- Outer side plate of a robot's left shin. It ties together two servo modules whose outer faces lie in one plane.
- Datum: ankle axis in that plane; x back, y up, mm. Knee axis at (0, 63.1).
- Eight lugs on the modules' sides, their tops 2 below that plane, each with an M2 bolt through it: (-16.1, 6.7), (5.0, 16.8), (-23.4, 22.1), (-2.3, 32.1), (16.1, 56.3), (-5.0, 46.3), (23.4, 41.0), (2.3, 31.0). Above the first, second, fifth and sixth, the module's side has a scallop 4.6 across, about 1 deep and open outward; the other four have none.
- Screw heads, 3 across, sunk beside four of them: (-16.6, 10.4), (2.5, 19.4), (16.6, 52.7), (-2.5, 43.6).
- The ankle shaft, 6.2 across, stands 0.5 proud.
- Shin guard in front: its inner face runs through (-17, 2), (-29.8, 30.7), (-23.1, 73.5).
- The thigh's outer face is level with the datum plane. Its round end, radius 10.5, is centred 34.3 from the knee axis and folds back 95° from upright.
- Load: 1.08 N m between the modules.
- 5,000 a year.

The plate has to stop the two modules from twisting against each other. Eight pilots, 4.45 mm across and 2 mm high, stand on the modules' lugs, and the bolts pass through them. Only four pilots lie in scallops, and those are shallow and open, so the bolts must hold the twist. Even if one module's four bolts took the whole 1.08 N m at 14.5 mm radius, each would carry 19 N. At a friction of 0.2, a pull of 95 N in each bolt holds that; should the plate slip, the bolt bears on its hole, 3.8 mm deep, with 2.5 MPa. ABS is ample, and a plate 1.8 mm thick will do.

Four pilots would foul the screw heads beside them, so they are relieved by 3.4 mm pockets. A 10.6 mm hole clears the ankle's shaft. Round the knee the plate is cut away to a 22.8 mm circle.

The folding thigh would rub on anything behind the knee, so the upper rear corner slopes away and clears it by about 4 mm. The front edge follows the shin guard with a gap of 0.4 mm. The pilot at (-23.4, 22.1) stands 0.24 mm out past that edge, so it clears the guard by only 0.14 mm. The pilots' play in the scallops, 0.08 mm, and the moulding tolerance can use that up, so this pilot must be trimmed flush with the plate's edge. It then has the same gap of about 0.4 mm, and 0.9 mm of wall stays between its bolt hole and the cut.

All features rise from a flat plate in one direction, so a two-plate mould parted on the inner face makes it without slides.

The model, in OpenSCAD:

```openscad
// Left cheek. Origin on the ankle axis, 17 mm inward of the datum plane, which is z = TOP; +X back, +Y up, +Z outward.

$fn = 96;

EPS = 0.01;
SIDES = [1, -1];  // left, right
LEAD_IN = 0.3;  // chamfer on the pilots' ends
M2_HOLE = 2.2;
M2_HEAD = 4.0;
SMALL_SEAT = 3.4;
CASE_R = 10.6;
TOP = 17.0;
LUG_TOP = 15.0;
EAR_X = [13.0, 30.0];
EAR_Y = 11.7;
EARS = [for (x = EAR_X, s = SIDES) [x, s * EAR_Y]];
RIB_FROM = 14.7;
RIB_R = 1.8;
FRONT_SCREWS = [for (s = SIDES) [RIB_FROM + RIB_R, s * CASE_R]];
RECESS_D = 9.6;
SHIN_ALONG = 57.0;  // the shin's two modules lie head to tail
SHIN_ACROSS = 27.0;
SHIN = norm([SHIN_ALONG, SHIN_ACROSS]);
SHIN_LEAN = atan2(SHIN_ACROSS, SHIN_ALONG);
COVER_WALL = 1.8;
SHIELD_WALL = 2.3;
SHIELD = [[-19.2, 2.0], [-31.8, 30.5], [-25.0, 73.5]];  // bottom, crease and top of the front face
SHIN_BACK = [[10.0, 62.0, 0], [17.5, 60.5, 3], [27.5, 42.0, 14], [28.5, 28.0, 6], [9.0, 19.0, 6], [9.0, -9.0, 8.5], [-7.0, -9.0, 8.5]];
KNEE_WINDOW = 2 * CASE_R + 1.6;
WINDOW_ROUND = 1;  // radius of the corners beside the knee window

function xy(p) = [p.x, p.y];
function unit(v) = v / norm(v);
function heading(v) = atan2(v.y, v.x);

// Points of an arc, both ends included.
function arc(centre, r, from, to) =
    let (n = max(1, ceil(abs(to - from) * $fn / 360)))
    [for (i = [0:n]) let (a = from + (to - from) * i / n) centre + r * [cos(a), sin(a)]];

// The shorter arc between two directions.
function bend(centre, r, from, to) =
    arc(centre, r, heading(from), heading(from) + atan2(cross(from, to), from * to));

// Corner b, given as (x, y, corner radius), between its neighbours a and c.
function rounded(a, b, c) =
    b.z == 0 ? [xy(b)] :
    let (
        u = unit(xy(a) - xy(b)),
        v = unit(xy(c) - xy(b)),
        half = acos(u * v) / 2,
        centre = xy(b) + unit(u + v) * b.z / sin(half),
        reach = b.z / tan(half)
    )
    bend(centre, b.z, xy(b) + reach * u - centre, xy(b) + reach * v - centre);

// Centre of the rounding between the knee window and an edge that leaves it
// along u from the point p; n points from the edge into the wall.
function window_corner(p, u, n) =
    let (
        window = [0, SHIN],
        d = (p - window) * n + WINDOW_ROUND
    )
    window + d * n + sqrt(pow(KNEE_WINDOW / 2 + WINDOW_ROUND, 2) - d * d) * u;

// The front face of the shin, or a line that far behind it.
function shield_line(behind, radius) = [
    [SHIELD[0].x + 1.09 * behind, SHIELD[0].y, 0],
    [SHIELD[1].x + 1.04 * behind, SHIELD[1].y + 0.1 * behind, radius],
    [SHIELD[2].x + behind, SHIELD[2].y, 0]
];

module shin_side(behind) {
    top = SHIELD[2].y;
    corners = concat(SHIN_BACK, shield_line(behind, 12 - behind), [[-15, top, 3], [-9, SHIN, 0]]);
    last = len(corners) - 1;
    window = [0, SHIN];

    // front and back edges at the knee window
    front_u = unit(xy(corners[last - 1]) - xy(corners[last]));
    front_n = [-front_u.y, front_u.x];
    front = window_corner(xy(corners[last]), front_u, front_n);
    back_u = unit(xy(corners[1]) - xy(corners[0]));
    back_n = [back_u.y, -back_u.x];
    back = window_corner(xy(corners[0]), back_u, back_n);
    step = 360 / $fn;

    polygon(concat(
        [for (i = [1:last - 1]) each rounded(corners[i - 1], corners[i], corners[i + 1])],
        bend(front, WINDOW_ROUND, -front_n, window - front),
        arc(window, KNEE_WINDOW / 2, heading(front - window) + step, heading(back - window) + 360 - step),
        bend(back, WINDOW_ROUND, window - back, -back_n)
    ));
}

// Children at the given points of the ankle module and of the knee module.
module shin_places(points) {
    for (p = points) {
        rotate(90 + SHIN_LEAN) translate(p) children();
        translate([0, SHIN]) rotate(SHIN_LEAN - 90) translate(p) children();
    }
}

// A short straight boss below TOP with a chamfered end.
module pilot(d) {
    translate([0, 0, LUG_TOP])
        cylinder(h = LEAD_IN, r1 = d / 2 - LEAD_IN, r2 = d / 2);
    translate([0, 0, LUG_TOP + LEAD_IN])
        cylinder(h = TOP - LUG_TOP - LEAD_IN + EPS, d = d);
}

difference() {
    union() {
        translate([0, 0, TOP])
            linear_extrude(COVER_WALL) shin_side(SHIELD_WALL);
        difference() {
            shin_places(EARS) pilot(M2_HEAD + 0.45);  // they stand on the modules' lugs
            // room for the heads of the case screws beside them
            shin_places(FRONT_SCREWS)
                translate([0, 0, LUG_TOP - EPS])
                    cylinder(h = TOP - LUG_TOP + 3 * EPS, d = SMALL_SEAT);
        }
    }
    shin_places(EARS)
        translate([0, 0, LUG_TOP - EPS])
            cylinder(h = TOP + COVER_WALL - LUG_TOP + 2 * EPS, d = M2_HOLE);
    translate([0, 0, TOP - EPS])
        cylinder(h = COVER_WALL + 2 * EPS, d = RECESS_D + 1);
}
```
